This piece closes a palm-sized quadcopter from above: the back, and the tops of four guard rings. Datum: centre of the craft on the ground, nose to -y, z up, mm. Rotor axes stand at (±36, ±25.5), in bores of radius 21.4. The frame below meets it at z 25.5, at z 22 in the bores, and at z 23.3 behind y 42. Screws of 1.4 x 5 come up through the frame at (±54.8, ±9.7), (±48.7, ±46.6), (±15.4, -38.9), (±27.7, 0), (±14.95, 37.8) and (0, 45); all but the last emerge at z 23.6 and reach z 26.45; the last emerges at z 24.1 and reaches z 27.1. At the first eight, the ring screws, the frame's rim is notched 3.9 wide down to z 23.6. Two infrared diodes, 4.8 across, lie in the frame along x at y 0, z 22.4, from x ±39.9 to ±46.9; this piece keeps them down. A nose cover butts at y -11, leaning 2.5°; its sprung hook faces forward at y -8.65, up to z 40.7. An icon panel of 9.4 x 13.8 x 0.5 lies at (0, 6.2), and a 4.3 key rises at (0, 27.3). Wiring reaches z 37 ahead of y 12. The craft hits walls at walking pace; every gram costs flight time. 200,000 a year.

Mass and knocks decide this piece. ABS with 0.9 mm walls is light and tough, and injection moulding forms back and ring tops in one shot. Everything is drawn straight up and down. The body's sides and the round bosses have about 1° of draft. The ribs under the back and over the diodes, the flat sides of the ring lugs and the key's hole have 0.5°; with none they would scrape along the steel as the piece leaves the mould. The lugs are 3.8 mm wide at the seam and taper downward, so they keep 0.05 mm a side in the frame's 3.9 mm notches.

The ring tops are hollow and crest at z 27.6. Their inner edge is a rounded bell mouth that leads air into the bore. Near the fuselage they sweep up into its sides, which avoids a sharp corner where a ring would break off.

Each screw gets a 1.1 mm pilot. The ring pilots stop at z 26.95, which leaves 0.65 mm under the crest and 2.85 mm of thread.

Three ribs, 0.9 mm thick, stiffen the back. The front one also catches the nose cover's hook. The panel lies in a 0.55 mm recess within a raised bezel, and the wall beneath follows the recess. The key's hole is 4.7 mm at the top and widens inward, which leaves at least 0.2 mm clear all round.

The part in build123d (millimetres):

```python
"""Upper shell."""

import functools
import math
from build123d import *

WALL = 0.9
GAP = 0.1  # at seams
DRAFT = 1
FLAT_DRAFT = 0.5  # of the ribs, the flat sides of the ring lugs and the key's hole
ROTOR_X, ROTOR_Y = 36, 25.5
BORE_R, RING_R = 21.4, 26.5
BELLY_Z, SOLE_Z, SKIRT_Z, SEAM_Z, CREST_Z = 19, 19.8, 22, 25.5, 27.6  # underside of the deck and of a ring, seam in the bore, seam outside, top
TROUGH_Z = 21
CREST_IN_R, CREST_OUT_R, SOLE_R, BACK_R = 24.5, 24.7, 22.9, 22.4  # the ring's flat crest, its flat sole, the back of its inner wall
NOTCH_R = 3  # between a front and a rear ring
NOTCH_X = ROTOR_X + math.sqrt((RING_R + NOTCH_R) ** 2 - ROTOR_Y**2)
NOTCH_ANGLE = -math.degrees(math.atan2(ROTOR_Y, NOTCH_X - ROTOR_X))
FLARE_ANGLE = 128  # from here the rim runs straight into the fuselage
BLEND_ROWS = [(FLARE_ANGLE, CREST_IN_R, RING_R), (140, 24.5, 26.8), (150, 24.5, 28), (165, 24.5, 29.3), (180, 24.5, 30), (200, 25.2, 32.5),
              (215, 26.5, 37), (226, 27, 40), (240, 26.2, 36), (255, 24.9, 31.5), (270, CREST_IN_R, 30)]  # angle, radius of the shoulder, of the rim
SWELL_X, SWELL_RISE, SWELL_BASE, SWELL_WIDTH, SWELL_RUN = 11.6, 5.8, 1.4, 12, 5  # the waist sweeps up into the fuselage
CORNERS = [(1, -1), (-1, -1), (-1, 1), (1, 1)]  # front left, front right, rear right, rear left
SIDES = (1, -1)
BACK_ROWS = [(-53, 41.0, 9.7, 40.2, 35.5), (-43, 42.4, 9.9, 41.6, 36.5), (-33, 43.0, 10.1, 42.1, 36.5), (-22, 42.9, 10.2, 41.8, 35), (-11, 42.2, 10.2, 40.9, 33),
             (0, 41.1, 10.2, 39.8, 31.5), (13, 39.0, 10.0, 37.7, 30), (27, 35.9, 9.4, 34.8, 28), (40, 32.2, 8.5, 31.3, 25.5), (46, 29.6, 8.0, 28.9, 23.5), (51, 25.0, 7.6, 24.4, 20)]
BODY_X, NOSE_Y, TAIL_Y = 13.3, -51.3, 49
BODY_PLAN = [(11.3, NOSE_Y), (12.7, -47), (BODY_X, -41), (BODY_X, 43.4), (7.8, TAIL_Y)]
HOOD_Y, HOOD_LEAN, HOOD_Z = -11, 2.5, 26.7  # the cross seam, and the lower edge of the nose cover
TAIL_STEP_Y = 42
TAIL_SEAM_Z = 23.3
TAIL_WALL = 1.1
PANEL_Y, PANEL_Z, PANEL_SLOPE = 6.2, 40.3, -8.8
PANEL_W = 9.4
PANEL_L = 13.8
PANEL_T = 0.5
BEZEL = 1.1
BUTTON_Y = 27.3
BUTTON_Z = 35.8
BUTTON_D = 4.7
RIB_T, RIB_H, RIB_YS = 0.9, 1.85, (-9.2, -2.6, 15.2)
LONG_SCREW = 5
PILOT_D = 1.1
BOSS_D = 2.9
LUG_D = 3.7
LUG_R, LUG_ANGLES, NOSE_LUG_ANGLE = 24.6, (-40, 59), 147
BOSS_Z = 23.6
PILOT_Z = 26.95
WAIST_SCREW_X, DECK_SCREW, TAIL_SCREW_Y, TAIL_HEAD_Z = 27.7, (14.95, 37.8), 45, 22.1
DECK_Y = 40.2
DIODE_D = 4.8
DIODE_Z = 22.4
BOARD_T = 0.8
MAIN_Z = 24.8
SWITCH_H = 5
KEY_Z = MAIN_Z + BOARD_T + SWITCH_H


def polar(radius, angle, corner=(1, 1)):
    """A point round one of the rotors."""
    return corner[0] * (ROTOR_X + radius * math.cos(math.radians(angle))), corner[1] * (ROTOR_Y + radius * math.sin(math.radians(angle)))


def tan(angle):
    return math.tan(math.radians(angle))


ROTORS = [polar(0, 0, corner) for corner in CORNERS]
RING_SCREWS = [polar(LUG_R, angle, corner) for corner in CORNERS for angle in LUG_ANGLES]
NOSE_SCREWS = [polar(LUG_R, NOSE_LUG_ANGLE, (side, -1)) for side in SIDES]
DECK_SCREWS = [(side * x, y) for side in SIDES for x, y in ((WAIST_SCREW_X, 0), DECK_SCREW)]
SHELL_SCREWS = RING_SCREWS + NOSE_SCREWS + DECK_SCREWS
RADIAL = Plane(origin=(ROTOR_X, ROTOR_Y, 0), x_dir=(1, 0, 0), z_dir=(0, -1, 0))
ROTOR_AXIS = Axis((ROTOR_X, ROTOR_Y, 0), (0, 0, 1))
PANEL_PLANE = Plane(Location((0, PANEL_Y, PANEL_Z), (PANEL_SLOPE, 0, 0)))


def whole(half):
    """A symmetric outline from its +x half."""
    return [*half, *[(-x, y) for x, y in reversed(half)]]


def moved_in(points, by):
    """An anticlockwise polygon with its sides moved inward."""
    out = []
    for a, b, c in zip([points[-1], *points[:-1]], points, [*points[1:], points[0]]):
        m, n = (Vector(p[1] - q[1], q[0] - p[0]).normalized() for p, q in ((a, b), (b, c)))
        out.append(tuple(Vector(b) + (m + n) * (by / (1 + m.dot(n))))[:2])
    return out


def prism(points, z0, z1, lean=0, at=None, inset=0, plane=Plane.XY):
    """An outline, true at height `at`, drawn from z0 to z1; it narrows upward by `lean` degrees."""
    at = z0 if at is None else at
    return Solid.make_loft([plane * Wire.make_polygon([(*p, z) for p in moved_in(points, inset + (z - at) * tan(lean))]) for z in (z0, z1)], ruled=True)


def block(x0, x1, y0, y1, z0, z1, lean=0, at=None):
    x0, x1 = sorted((x0, x1))
    return prism([(x0, y0), (x1, y0), (x1, y1), (x0, y1)], z0, z1, lean, at) if lean else Solid.make_box(x1 - x0, y1 - y0, z1 - z0, Plane((x0, y0, z0)))


def across(points, x0, x1):
    """A side view (y, z) drawn along x."""
    return Solid.extrude(Face(Wire.make_polygon([(x0, *p) for p in points])), (x1 - x0, 0, 0))


def post(at, d, z0, z1, lean=0):
    """A round post or core pin, d across at z0, that narrows toward z1."""
    plane, height = Plane((*at, z0), z_dir=(0, 0, z1 - z0)), abs(z1 - z0)
    return Solid.make_cone(d / 2, d / 2 - height * tan(lean), height, plane) if lean else Solid.make_cylinder(d / 2, height, plane)


def turned(points, at=(0, 0)):
    """A profile (radius, z) revolved about an upright axis."""
    return Solid.revolve(Face(Wire.make_polygon([(at[0] + r, at[1], z) for r, z in points])), 360, Axis((*at, 0), (0, 0, 1)))


def sector(profile, start, end, axis=ROTOR_AXIS):
    return Solid.revolve(Face(profile), end - start, axis).rotate(axis, start)


def both_ends(shape):
    return shape + shape.mirror(Plane.XZ)


def both_sides(shape):
    return [shape, shape.mirror(Plane.YZ)]


def four_corners(shape):
    return both_sides(shape) + both_sides(shape.mirror(Plane.XZ))


def evenly(rows, count):
    """Rows at even steps of their first column, on smooth curves through the given ones."""
    rates = [[(v - u) / (b[0] - a[0]) for u, v in zip(a, b)] for a, b in zip(rows, rows[1:])]
    slopes = [rates[0], *([2 * p * q / (p + q) if p * q > 0 else 0 for p, q in zip(a, b)] for a, b in zip(rates, rates[1:])), rates[-1]]
    out = []
    for i in range(count):
        s = rows[0][0] + (rows[-1][0] - rows[0][0]) * i / (count - 1)
        k = min(sum(row[0] <= s for row in rows) - 1, len(rows) - 2)
        h = rows[k + 1][0] - rows[k][0]
        t = (s - rows[k][0]) / h
        out.append([(1 + 2 * t) * (1 - t) ** 2 * a + t * (1 - t) ** 2 * h * p + t * t * (3 - 2 * t) * b + t * t * (t - 1) * h * q
                    for a, b, p, q in zip(rows[k], rows[k + 1], slopes[k], slopes[k + 1])])
    return out


def pilot_hole(at, mouth, floor):
    """With a lead-in for the screw's point."""
    way = math.copysign(0.25, floor - mouth)
    return turned([(0, mouth), (PILOT_D / 2 + 0.2, mouth), (PILOT_D / 2 + 0.02, mouth + way), (PILOT_D / 2 - 0.02, floor), (0, floor)], at)


@functools.cache
def fuselage(wall=0):
    """The back and sides from nose to tail; with a wall, the room inside."""
    rows, sections = evenly(BACK_ROWS, 25), []
    for k, (y, top, crease_x, crease_z, knee_z) in enumerate(rows):
        before, after = rows[max(k - 1, 0)], rows[min(k + 1, len(rows) - 1)]
        sink = wall * (math.hypot(1, (after[1] - before[1]) / (after[0] - before[0])) - 1)
        side = [(BODY_X + 1, 5), (BODY_X + 1, knee_z - 9), (BODY_X + 0.2, knee_z + 1), (crease_x, crease_z)]
        p = [Vector(x, y, z - sink) for x, z in moved_in([*side, (0, 2 * top - crease_z - 0.1 * wall), *whole(side)[4:]], wall)]
        sections.append(Wire([Edge.make_line(*p[:2]), Edge.make_bezier(*p[1:4]), Edge.make_bezier(*p[3:6]), Edge.make_bezier(*p[5:8]), Edge.make_line(*p[7:]), Edge.make_line(p[8], p[0])]))
    return Solid.make_loft(sections) & prism(whole(BODY_PLAN), BELLY_Z + 1 - wall, 46, DRAFT, SEAM_Z, wall)


def swell(x, y, wall):
    """Height of the ring tops where they sweep up to the fuselage, or of their underside."""
    def top(x, y):
        rise = (SWELL_RISE * math.exp(-((y / SWELL_WIDTH) ** 2)) + SWELL_BASE) * max(1 - (y / DECK_Y) ** 4, 0) ** 2
        reach = math.hypot(x - SWELL_X + 2, 1.5) - 2.5
        return CREST_Z + rise * math.exp(-reach / SWELL_RUN) * (1 - ((x - SWELL_X) / (ROTOR_X - SWELL_X)) ** 4) ** 2
    step = 1e-4
    return top(x, y) - wall * math.hypot(1, (top(x + step, y) - top(x, y)) / step, (top(x, y + step) - top(x, y)) / step)


def bell_mouth(wall, shoulder=CREST_IN_R, height=None, slope=0):
    height = CREST_Z - wall if height is None else height
    handle = 0.72 * (shoulder - BORE_R - 1.1 * wall) - 0.08 * wall * (shoulder - CREST_IN_R + height + wall - CREST_Z)
    return Edge.make_bezier((BORE_R - 0.05 + wall, 20.5 - wall), (BORE_R + 0.1 + 1.05 * wall, SEAM_Z - 0.6 - 0.3 * wall), (shoulder - handle, height - handle * slope), (shoulder, height))


def ring_rim(wall, rim=RING_R, height=None):
    height = CREST_Z - wall if height is None else height
    start, rim = rim - RING_R + CREST_OUT_R, rim + 0.02 - wall
    return [Edge.make_bezier((start, height), (start + 0.57 * (rim - start), height), (rim - 0.04, height - 0.8 + 0.35 * wall), (rim, SEAM_Z - 0.5)),
            Edge.make_line((rim, SEAM_Z - 0.5), (rim, 20.5 - wall))]


def closed(*edges):
    """A ring's section from its curves, with straight lines where they don't meet, and a flat bottom."""
    first, last = edges[0] @ 0, edges[-1] @ 1
    stops = [Vector(first.X, min(first.Y, last.Y)), Vector(last.X, min(first.Y, last.Y))]
    links = [(a @ 1, b @ 0) for a, b in zip(edges, edges[1:])] + [(last, stops[1]), (stops[1], stops[0]), (stops[0], first)]
    return RADIAL * Wire([*edges, *[Edge.make_line(a, b) for a, b in links if (a - b).length > 1e-6]])


def blend_section(angle, shoulder, rim, wall):
    radii = [shoulder + (rim - RING_R + CREST_OUT_R - shoulder) * k / 9 for k in range(10)]
    points = [(r, swell(*polar(r, angle), wall)) for r in radii]
    slope = (swell(*polar(shoulder + 0.01, angle), wall) - points[0][1]) / 0.01
    top = Edge.make_spline(points, parameters=list(range(10)))
    return closed(bell_mouth(wall, shoulder, points[0][1], slope), top, *ring_rim(wall, rim, points[-1][1])).rotate(ROTOR_AXIS, angle)


def waist_wedge(z0, z1):
    return prism([(ROTOR_X, 0), (NOTCH_X, 0), (ROTOR_X, ROTOR_Y)], z0, z1)


@functools.cache
def ring_tops(wall=0):
    """The two ring tops of the left side with the waist between them; with a wall, the room inside."""
    low, notch_axis = 20.5 - wall, Axis((NOTCH_X, 0, 0), (0, 0, 1))
    guard = sector(closed(bell_mouth(wall), *ring_rim(wall)), NOTCH_ANGLE, FLARE_ANGLE)
    mouth = sector(closed(bell_mouth(wall)), -90, NOTCH_ANGLE)
    web = waist_wedge(low, CREST_Z - wall) - post((ROTOR_X, ROTOR_Y), 2 * CREST_IN_R, 0, 40) - post((NOTCH_X, 0), 2 * (NOTCH_R + RING_R - CREST_OUT_R), 0, 40)
    notch = sector(closed(*ring_rim(wall)).rotate(ROTOR_AXIS, NOTCH_ANGLE), 0, -NOTCH_ANGLE, notch_axis)
    blend = Solid.make_loft([blend_section(*row, wall) for row in evenly(BLEND_ROWS, 29)]) & block(8 - wall, 70, 0, 60, 0, 50)
    return both_ends(guard + mouth + web + notch + blend)


def hood_side(gap, front, reach=BODY_X + 2 * GAP):
    """All that lies before, or behind, the cross seam."""
    low, high = ((HOOD_Y + gap + (z - 30) * tan(HOOD_LEAN), z) for z in (10, 60))
    far = -70 if front else 70
    return across([low, high, (far, 60), (far, 10)], -reach, reach)


def hood_opening():
    """The front rings run on under the edges of the nose cover."""
    return hood_side(GAP / 2, True) - [post(at, 2 * (BACK_R + WALL), HOOD_Z - GAP, 0, -DRAFT) for at in ROTORS[:2]]


def above_seam():
    """The side of the seam that belongs to the upper shell: it drops in the bores and round the tail."""
    plugs = [turned([(0, SKIRT_Z), (BACK_R + 0.2, SKIRT_Z), (BACK_R + 0.75, SEAM_Z), (0, SEAM_Z)], at) for at in ROTORS]
    return block(-85, 85, -75, 75, SEAM_Z, 60) + plugs + block(-BODY_X - 0.3, BODY_X + 0.3, TAIL_STEP_Y, TAIL_Y + 2, TAIL_SEAM_Z, SEAM_Z)


def panel_outline(more, radius):
    with BuildSketch() as outline:
        RectangleRounded(PANEL_W + 2 * more, PANEL_L + 2 * more, radius)
    return outline.sketch


@functools.cache
def shell_outside():
    with BuildPart() as outside:
        add(fuselage() - hood_side(GAP / 2, True))
        add(both_sides(ring_tops()))
        add(hood_opening(), mode=Mode.SUBTRACT)
        loft([PANEL_PLANE.offset(-0.85) * panel_outline(BEZEL + 0.6, 1.8), PANEL_PLANE.offset(0.15) * panel_outline(BEZEL - 0.3, 1.1)])  # bezel
        loft([PANEL_PLANE.offset(-PANEL_T + 0.1) * panel_outline(GAP, 0.6), PANEL_PLANE.offset(1) * panel_outline(GAP + 0.25, 0.8)], mode=Mode.SUBTRACT)
    return outside.part


def lug_tops():
    # the top of each lug, with the rim beside it, goes with the shell's boss: a wall round that boss would not fill
    tops = []
    for angle in LUG_ANGLES:
        bar = radial_bar([(BACK_R - 0.1, BOSS_Z), (RING_R + 1, BOSS_Z), (RING_R + 1, SEAM_Z), (BACK_R - 0.1, SEAM_Z)], LUG_D + 0.1, angle, lean=-FLAT_DRAFT)
        tops += four_corners((sector(bowl_section(0, BACK_R - 0.1), angle - 8, angle + 8) & bar) + post(polar(LUG_R, angle), LUG_D - 0.02, BOSS_Z, SEAM_Z, -0.8))
    return tops


def shell_fittings():
    """Screw bosses, and the ribs that end 0.1 above the side diodes and keep them down."""
    bosses = [post(at, BOSS_D, BOSS_Z, 31, -DRAFT) for at in NOSE_SCREWS + DECK_SCREWS]
    bridges = [bar for angle in LUG_ANGLES for bar in four_corners(radial_bar([(BORE_R, SEAM_Z - 0.3), (RING_R + 1, SEAM_Z - 0.3), (RING_R + 1, 29), (BORE_R, 29)], LUG_D + 0.1, angle, lean=-FLAT_DRAFT))]
    tail_boss = post((0, TAIL_SCREW_Y), BOSS_D, BOSS_Z + 0.5, 31, -DRAFT)
    low = DIODE_Z + DIODE_D / 2 + GAP
    spread = (28 - low) * tan(FLAT_DRAFT)
    keeper = [(41, low), (41 + WALL, low), (41 + WALL + spread, 28), (41 - spread, 28)]
    keepers = [radial_bar(keeper, 4, angle, (0, 0), -FLAT_DRAFT) for angle in (0, 180)]
    return bosses + [tail_boss] + keepers, bridges


def shell_pilots():
    return [pilot_hole(at, BOSS_Z, PILOT_Z) for at in SHELL_SCREWS] + [pilot_hole((0, TAIL_SCREW_Y), BOSS_Z + 0.5, TAIL_HEAD_Z + LONG_SCREW + 0.5)]


def key_hole():
    return post((0, BUTTON_Y), BUTTON_D, BUTTON_Z + 2, KEY_Z, -FLAT_DRAFT)  # narrowest at the top


@functools.cache
def shell_room():
    with BuildPart() as room:
        add(fuselage(WALL) - hood_side(GAP / 2, True))
        add(both_sides(ring_tops(WALL)))
        add(sum(shell_fittings(), []), mode=Mode.SUBTRACT)
        loft([PANEL_PLANE.offset(0.1 - PANEL_T - WALL) * panel_outline(0.4, 0.9), PANEL_PLANE.offset(-0.1) * panel_outline(1.6, 2.1)], mode=Mode.SUBTRACT)  # the wall follows the recess
        add(block(-BODY_X, BODY_X, TAIL_Y - TAIL_WALL, TAIL_Y, BELLY_Z - 1, 40, -DRAFT, SEAM_Z), mode=Mode.SUBTRACT)
        add(both_sides(block(WAIST_SCREW_X, NOTCH_X, -6, 6, CREST_Z - WALL - 0.2, 30)), mode=Mode.SUBTRACT)  # the flat waist is a little thicker
        for y in RIB_YS:  # ribs under the back
            top = min(evenly(BACK_ROWS, 105), key=lambda row: abs(row[0] - y))[1]
            low, edge = top - RIB_H, RIB_T / 2
            root = edge + (45 - low) * tan(FLAT_DRAFT)
            add(across([(y - edge, low), (y + edge, low), (y + root, 45), (y - root, 45)], -10.6, 10.6), mode=Mode.SUBTRACT)
    return room.part


def bowl_arc(wall):
    """The slanted outside of a lower ring, or its inside."""
    def radius(z):
        u, flare = (z - SOLE_Z) / (SEAM_Z - SOLE_Z), RING_R - SOLE_R
        return SOLE_R + flare * (1.3 * u - 0.3 * u * u) - 1.03 * wall * math.hypot(1, flare * (1.3 - 0.6 * u) / (SEAM_Z - SOLE_Z))
    return [(radius(z), z) for z in (TROUGH_Z if wall else SOLE_Z, (SOLE_Z + SEAM_Z) / 2 + wall, SEAM_Z + wall)]


def bowl_section(wall, inner=0):
    low, middle, high = bowl_arc(wall)
    return RADIAL * Wire([Edge.make_three_point_arc(low, middle, high), *Wire.make_polygon([high, (inner, high[1]), (inner, low[1]), low], close=False).edges()])


def radial_bar(points, width, angle, at=(ROTOR_X, ROTOR_Y), lean=0):
    """A profile (radius, z) on one side of a rotor; it is `width` wide at height SEAM_Z, and narrows upward by `lean` degrees."""
    low, high = (width / 2 - (z - SEAM_Z) * tan(lean) for z in (0, 30))
    slab = across([(-low, 0), (low, 0), (high, 30), (-high, 30)], 0, 50)  # extruded, so that its sides are true planes and join cleanly
    bar = Solid.extrude(Face(Wire.make_polygon([(r, -width, z) for r, z in points])), (0, 2 * width, 0)) & slab
    return bar.rotate(Axis.Z, angle).translate((*at, 0))


with BuildPart() as shell:
    add(shell_outside())
    add(shell_room(), mode=Mode.SUBTRACT)
    add(above_seam(), mode=Mode.INTERSECT)
    add([fitting & block(-70, 70, -60, 60, BOSS_Z - 1, SEAM_Z + 0.3) for fitting in shell_fittings()[0] if fitting.bounding_box().min.Z < SEAM_Z])
    add(lug_tops())
    add(shell_pilots() + [key_hole()], mode=Mode.SUBTRACT)

result = shell.part
```
